A round plastic foot, 95 mm across, is screwed by hand under a small desk stand. This part is the foot's male thread.

Datum: the foot's flat top face, on its axis.

- It mates with a 1/4-20 UNC brass nut in the stand. The nut starts 0.1 mm above the datum and is 6.4 mm deep. Use its whole depth.
- A motor shaft ends 7.5 mm above the datum and must not be touched.
- Below the datum, the foot offers a solid hub 13 mm across and 6.2 mm deep. Nothing may show underneath.
- Users tighten the foot with up to 0.5 N m. The part must neither turn nor pull out of the foot, over many removals.
- Indoor use, with damp hands.
- 60,000 a year.

The thread has to survive repeated use and stay locked in plastic. I choose a headed steel stud that the foot is moulded round. At 60,000 a year, cold heading and thread rolling waste little steel, and zinc plating keeps off rust.

The shank is 6.35 mm across and 9 mm long: 2.5 mm in the foot and 6.5 mm above it. That fills the nut and stops 1 mm short of the motor's shaft. A 0.5 mm chamfer starts the thread.

The head is a hexagon, 9 mm across flats and 2.2 mm thick, so its corners key it against turning. It leaves 1.5 mm of plastic underneath.

0.5 N m pulls with about 0.5/(0.2 x 0.00635) = 390 N. Under the head that is 390/38 = 10 MPa on the plastic, which it can carry.

CAD program (build123d, mm):

```python
"""Foot stud. Z = 0 is the head's upper face, 2.5 mm below the foot's top face; the thread points up."""

from build123d import *

FOOT_H = 9
TRIPOD_D = 6.35
STUD_AF = 9
STUD_HEAD = 2.2
STUD_Z = 6.5
STUD_OUT = 6.5
STUD_L = FOOT_H - STUD_Z + STUD_OUT
UP = (Align.CENTER, Align.CENTER, Align.MIN)

with BuildPart() as stud:
    Cylinder(TRIPOD_D / 2, STUD_L, align=UP)
    chamfer(stud.edges().sort_by(Axis.Z)[-1], 0.5)
    with BuildSketch():
        RegularPolygon(STUD_AF / 2, 6, major_radius=False)  # keys it in the foot
    extrude(amount=-STUD_HEAD)

result = stud.part
```
